- Front part of the floor plate of a six-legged shaking table; it ties two of three leg pedestals and the oil block to a concrete reaction mass, on grout.
- Datum: machine centre, x right, y to the rear.
- Rear plate: welded on along y = 260.
- Pedestals: at 210° and 330°, footprint 915 to 1,155 out and 560 wide, each welded on and placed by two 12 mm dowels, 1,035 out and 200 to each side.
- Oil block: hexagon 350 across flats at the centre; three M20 screws on radius 130, at 30°, 150° and 270°.
- Accumulator: four M10 screws, 104 x 226, round (430, -595), turned 60°.
- Three connector boxes and part of the cable clips: M5, to the cable plan.
- Load: about 132 kN of lift at a pedestal, reversing; about 220 kN once in a runaway.
- Room: concrete 3.0 x 2.5 m for the whole base.
- Indoors, oil mist. 20 a year.

The plate has to spread the pedestals' pull into the concrete, which supplies the stiffness. So flat S355 plate of 40 mm is enough, flame-cut to outline.

The whole base is a triangle with clipped ends, 1,300 mm out and 450 mm wide, with R50 corners. This front part measures 2,461 x 1,105 mm and weighs about 730 kg. The seam at y = 260 passes clear of the oil block, whose corners reach 202 mm, so block and both pedestals stand on unbroken plate.

Two 22 mm anchor holes lie 1,230 mm out at each pedestal, 150 mm to each side. They take the pull together with two more on the long edges. Three M20 threads take jacking screws for levelling, and an M24 thread at each end takes a lifting eye. These eyes lift only the welded base, together with a third on the rear plate: this part alone has its centre of mass 300 mm behind them, so it would tip and pull them sideways. There is a 150 mm opening inside each pedestal.

Dowel holes are reamed 0.03 mm under size, so that the pins stay put. That is done after the halves are welded, because the seam pulls.

The model, in FreeCAD:

```python
"""Base front."""

import math
import FreeCAD as App
import Part
from FreeCAD import Vector

CORNERS = (210, 330, 90)  # where the pedestals stand, in degrees from +x
PRESSED = -0.03  # reamer for the pressed end of a dowel
BASE_T = 40
BASE_END, BASE_END_W, BASE_CORNER = 1300, 450, 50
BASE_SEAM = 260  # two plates, butt-welded along this y and bedded on grout, not milled flat
OPENING_D, OPENING_R = 150, 780
ANCHOR_D, ANCHOR_R, ANCHOR_SPREAD = 22, 1230, 150  # for the M20 anchors of the reaction mass
EDGE_ROW, EDGE_ANCHOR, LEVELLERS = 790, -290, (-625, 60)  # along each long side; short screws close the jacking holes once the base is level
PED_IN = 915
PED_OUT = 1155
PED_DOWEL_Y = 200
BLOCK_SCREW_R = 130
ACC_AT = (430, -595)
ACC_TURN = 60
ACC_CLAMPS = (-52, 52)
CLAMP_HOLES = 226
BOX_HOLES = 154
BOX_PITCH = 32
BOX_TURN, BOX_R, BOX_SIDE, BOX_STEP = 150, 730, 420, 80
OUTWARD_SOCKET = 3
FOOT_LEAD = (3,)
UPPER_LEADS = (0, 1, 2)
ALL_LEADS = (0, 1, 2, 3)
P_CLIPS = {1: 11.5, 3: 13.5, 4: 14.5}  # from the leads' middle to the screw, by the number of leads
CLIP_THREAD = 10
LOOP_CLIP, FOOT_CLIP = (550, 220), (490, 580)  # where the loops end: out toward the leg's side of the base, and along it
BOX_CLIP_R = (560, 530)
LANES = (396, 428, 460)  # from the block's middle
ROWS = [BOX_SIDE + BOX_STEP + side * BOX_PITCH / 2 for side in (-1, 1)]  # the front legs' leads run in line with their sockets
LANE_CLIPS = [[(60, -ROWS[1], 150, UPPER_LEADS), (60, -ROWS[1], 410, ALL_LEADS)],
              [],
              [(30, LANES[1], -340, FOOT_LEAD),
               *[(a, LANES[0], side, ALL_LEADS) for a, side in ((30, -110), (30, 140), (90, 60), (150, -150), (150, 180), (150, 370))]],
              [(90, -LANES[2], 120, ALL_LEADS), (60, -ROWS[0], 200, ALL_LEADS)],
              [(150, LANES[2], -340, FOOT_LEAD), *[(150, LANES[2], side, ALL_LEADS) for side in (-150, 120, 300)]],
              [(90, LANES[1], 0, UPPER_LEADS), *[(a, LANES[1], side, ALL_LEADS) for a, side in ((90, 130), (150, -120), (150, 150), (150, 335))]]]
Z = Vector(0, 0, 1)
DOWN = Vector(0, 0, -1)


def turned(angle, out, side=0, z=0):
    """A point that lies out along the given direction, and to its left."""
    return App.Rotation(Z, angle).multVec(Vector(out, side, z))


LEGS = [(corner + 60 * hand, hand) for corner in CORNERS for hand in (1, -1)]  # side and hand; hand 1 leans anticlockwise
SCREWS = {5: (0.8, 4.2), 10: (1.5, 8.5)}  # pitch, tap drill


def through_hole(at, d):
    return Part.makeCylinder(d / 2, BASE_T + 1, at + Z * 0.5, DOWN)


def blind_hole(at, d, depth):
    """A drilled hole with its 118 degree point."""
    point = Part.makeCone(d / 2, 0, d / 2 / math.tan(math.radians(59)), at + DOWN * depth, DOWN)
    return Part.makeCylinder(d / 2, depth + 0.5, at + Z * 0.5, DOWN).fuse(point)


def tapped(at, size, threaded):
    pitch, core = SCREWS[size]
    thread = Part.makeCylinder(size / 2, threaded + 0.5, at + Z * 0.5, DOWN)
    return thread.fuse(blind_hole(at, core, threaded + 3 * pitch))


BOX_SIDES = [BOX_SIDE + k * BOX_STEP for k in (0, -1, 1)]
LEVELLER_THREADS = [turned(a + 60, EDGE_ROW, s, BASE_T) for a in CORNERS for s in LEVELLERS]
CLAMP_THREADS = [Vector(*ACC_AT, BASE_T) + turned(ACC_TURN, x, side * CLAMP_HOLES / 2) for x in ACC_CLAMPS for side in (-1, 1)]
BOX_THREADS = [turned(BOX_TURN, BOX_R + side * BOX_HOLES / 2, s, BASE_T) for s in BOX_SIDES for side in (-1, 1)]


def base_clips(i):
    """The screws of a leg's clips on the base, in the order in which its leads pass them."""
    leg_side, hand = LEGS[i]
    outward = i == OUTWARD_SOCKET
    loops = [(LOOP_CLIP, ALL_LEADS)] if outward else [(LOOP_CLIP, UPPER_LEADS), (FOOT_CLIP, FOOT_LEAD)]
    row = BOX_SIDES[leg_side % 360 // 120] + hand * BOX_PITCH / 2
    places = [*[(leg_side + 90, -hand * side, -out, leads) for (out, side), leads in loops], *LANE_CLIPS[i],
              (BOX_TURN - 90, -row, BOX_CLIP_R[hand > 0], ALL_LEADS)]
    return [turned(a, out + P_CLIPS[len(leads)], side, BASE_T) for a, out, side, leads in places]


BASE_CLIP_THREADS = [at for i in range(len(LEGS)) for at in base_clips(i)]
OPENINGS = [turned(a, OPENING_R, 0, BASE_T) for a in CORNERS]
ANCHORS = [*[turned(a, ANCHOR_R, side * ANCHOR_SPREAD, BASE_T) for a in CORNERS for side in (-1, 1)],
           *[turned(a + 60, EDGE_ROW, EDGE_ANCHOR, BASE_T) for a in CORNERS]]
LIFTING_THREADS = [turned(a, ANCHOR_R, 0, BASE_T) for a in CORNERS]  # for DIN 580 lifting eyes in transport
BLOCK_THREADS = [turned(a + 60, BLOCK_SCREW_R, 0, BASE_T) for a in CORNERS]
BASE_DOWELS = [turned(a, (PED_IN + PED_OUT) / 2, side * PED_DOWEL_Y, BASE_T) for a in CORNERS for side in (-1, 1)]


def in_front(points):
    return [at for at in points if at.y < BASE_SEAM]


corners = [turned(a, BASE_END, hand * BASE_END_W / 2) for a in CORNERS for hand in (-1, 1)]
plate = Part.Face(Part.makePolygon(corners + corners[:1])).extrude(Vector(0, 0, BASE_T))
plate = plate.makeFillet(BASE_CORNER, [e for e in plate.Edges if abs(e.CenterOfMass.z - BASE_T / 2) < 0.01])
plate = plate.cut(Part.makeBox(2 * BASE_END, BASE_END, BASE_T + 2, Vector(-BASE_END, BASE_SEAM, -1)))

holes = [*[through_hole(at, OPENING_D) for at in in_front(OPENINGS)],
         *[through_hole(at, ANCHOR_D) for at in in_front(ANCHORS)],
         *[through_hole(at, 24) for at in in_front(LIFTING_THREADS)],
         *[through_hole(at, 20) for at in in_front(BLOCK_THREADS + LEVELLER_THREADS)],
         *[tapped(at, 10, 19) for at in in_front(CLAMP_THREADS)],
         *[tapped(at, 5, 12) for at in in_front(BOX_THREADS)],
         *[tapped(at, 5, CLIP_THREAD) for at in in_front(BASE_CLIP_THREADS)],
         *[blind_hole(at, 12 + PRESSED, 16) for at in in_front(BASE_DOWELS)]]

result = plate.cut(holes)
Part.show(result)
```
